An oven's temperature controller and mains switch are to be mounted together, so that a technician can draw both out from the front. The carrier covers an opening 240 mm wide and 62 mm high in a flat front 470 by 111 mm, centred 56 mm above its lower edge. Fixing holes in that front lie on a 264 by 70 mm rectangle about the opening's centre. The controller snaps into a 45 mm square hole, has a 48 mm bezel and reaches 100 mm back. The switch snaps into a hole 22 by 30 mm, with a bezel of 25 by 33. Both carry 120 V, so the carrier must stay earthed, also when it hangs loose on its wires. It sees a finger's push on the buttons, in a dry room. The maker needs 300 a year.

A flat plate is enough, because the front behind it supports its whole border. It is 1.2 mm 304 stainless, laser-cut, with no bends. At 280 by 86 mm it overlaps the opening by 20 mm at the ends and 12 mm above and below, and puts the screw holes 8 mm from its edges. Those holes are 4.8 mm.

The controller sits in the centre. The switch is 90 mm to its right, which leaves 53 mm between the bezels, so a hand on the buttons doesn't catch the switch. The switch's cut-out ends 101 mm from the centre, well inside the opening's 120 mm.

A 4 mm hole, 70 mm to the left, takes a stud for the earth strap. It also lies inside the opening, so the strap hangs free behind and comes out with the plate. The outer corners have a 3 mm radius.

CAD program (CadQuery, mm):

```python
"""Control plate."""

import cadquery as cq

SKIN = 1.2
CLEAR = 4.8
STUD_HOLE = 4
CONTROL_PLATE = (280, 86)
CONTROL_SCREWS = (264, 70, 2, 2)
SWITCH_Y, SWITCH_CUT, CONTROLLER_CUT = -90, (22, 30), (45, 45)  # 1/16 DIN cut-out
CONTROL_BOND_Y = 70

result = (
    cq.Workplane("XY")
    .rect(*CONTROL_PLATE)
    .extrude(SKIN)
    .edges("|Z")
    .fillet(3)
    .cut(cq.Workplane("XY").rect(*CONTROLLER_CUT).extrude(SKIN))
    .cut(cq.Workplane("XY").center(-SWITCH_Y, 0).rect(*SWITCH_CUT).extrude(SKIN))
    .cut(cq.Workplane("XY").center(-CONTROL_BOND_Y, 0).circle(STUD_HOLE / 2).extrude(SKIN))
    .cut(cq.Workplane("XY").rarray(*CONTROL_SCREWS).circle(CLEAR / 2).extrude(SKIN))
)
```
